Turning this part by finger sets the height of the cutting wheel on a manual glass scriber. It carries the stack from which the cutter's spindle hangs.

Heights count from the carriage's top face, on the spindle's axis.

- A fixed nickel-plated steel sleeve passes through it: a collar up to 1.5 mm, an M7 x 0.5 thread from 3 to 13.5 mm, then a 5.97 mm journal.
- It supports a 34 mm disc through a steel washer, 12 mm outside, 6.06 mm inside and 0.5 mm thick. The washer's underside is at 14.5 mm for zero, rises to 19.5 mm and must also drop to 14 mm, where the collar stops the dial.
- Settings are made to 0.05 mm, against one line on the carriage's front face, 5.5 mm from the axis.
- A vertical pin stands to the left; its near side is 10.49 mm from the axis.
- Load: 60 N downward, which must not turn the dial.
- Wiped with alcohol; 300 needed yearly.

The sleeve's thread gives 0.5 mm a turn, so a step of 0.05 mm is 36°. On a 20 mm rim that is 6.3 mm of finger travel, easy to judge by eye. The rim clears the pin by 0.49 mm, so it could hardly be larger.

The length follows from the lowest setting: 14 - 1.5 = 12.5 mm. The washer then still sits 0.5 mm above the end of the sleeve's thread, which its bore cannot pass. At the highest setting more than 6 mm of thread remains engaged.

Only the lowest 4.5 mm is full width and knurled. Above it a 10 mm neck carries the washer and leaves room for fingertips under the disc. One groove across the knurl, 0.2 mm deeper than it, is the index line.

The thread climbs at only 0.5 / (π x 6.7) = 1.4°, far below the friction angle of about 8.5°, so 60 N cannot turn it.

I turn it from 303 stainless bar, which cuts cleanly for the fine thread and needs no plating.

CAD program (CadQuery, mm):

```python
"""Height dial. Origin: on the spindle's axis in the dial's underside, 2 mm above the carriage's top face at zero."""

import math
import cadquery as cq

INDEX_R, INDEX_DEEP = 0.75, 0.2  # turns are counted against one line on the carriage
BREAK = 0.3  # broken edges
THREAD = 7
THREAD_LEAD = 0.1
HEIGHT_DIAL_D, HEIGHT_DIAL_T, HEIGHT_DIAL_L, NECK_D = 20, 4.5, 12.5, 10
KNURL_PITCH, KNURL_DEEP = 1, 0.2


def make_rod(d, length, edge):
    return cq.Workplane("XY").circle(d / 2).extrude(length).edges("%CIRCLE").chamfer(edge)


def index_y(d):
    """The axis of a dial's index line, which faces the front at zero."""
    return KNURL_DEEP + INDEX_DEEP - INDEX_R - d / 2


def make_knurled(d, length):
    blank = make_rod(d, length, BREAK)
    knurl = (
        cq.Workplane("XY")
        .polarArray(d / 2, -90, 360, round(math.pi * d / KNURL_PITCH))
        .polygon(4, 2 * KNURL_DEEP)
        .extrude(length)
    )
    index = cq.Workplane("XY").center(0, index_y(d)).circle(INDEX_R).extrude(length)
    return blank.cut(knurl).cut(index)


grip = make_knurled(HEIGHT_DIAL_D, HEIGHT_DIAL_T)
neck = cq.Workplane("XY").circle(NECK_D / 2).extrude(HEIGHT_DIAL_L)
dial = (
    grip.union(neck)
    .faces(">Z")
    .edges()
    .chamfer(BREAK)
    .cut(cq.Workplane("XY").circle(THREAD / 2).extrude(HEIGHT_DIAL_L))
    .edges("%CIRCLE")
    .filter(lambda edge: abs(2 * edge.radius() - THREAD) < 0.001)
    .chamfer(THREAD_LEAD)
)

result = dial
```
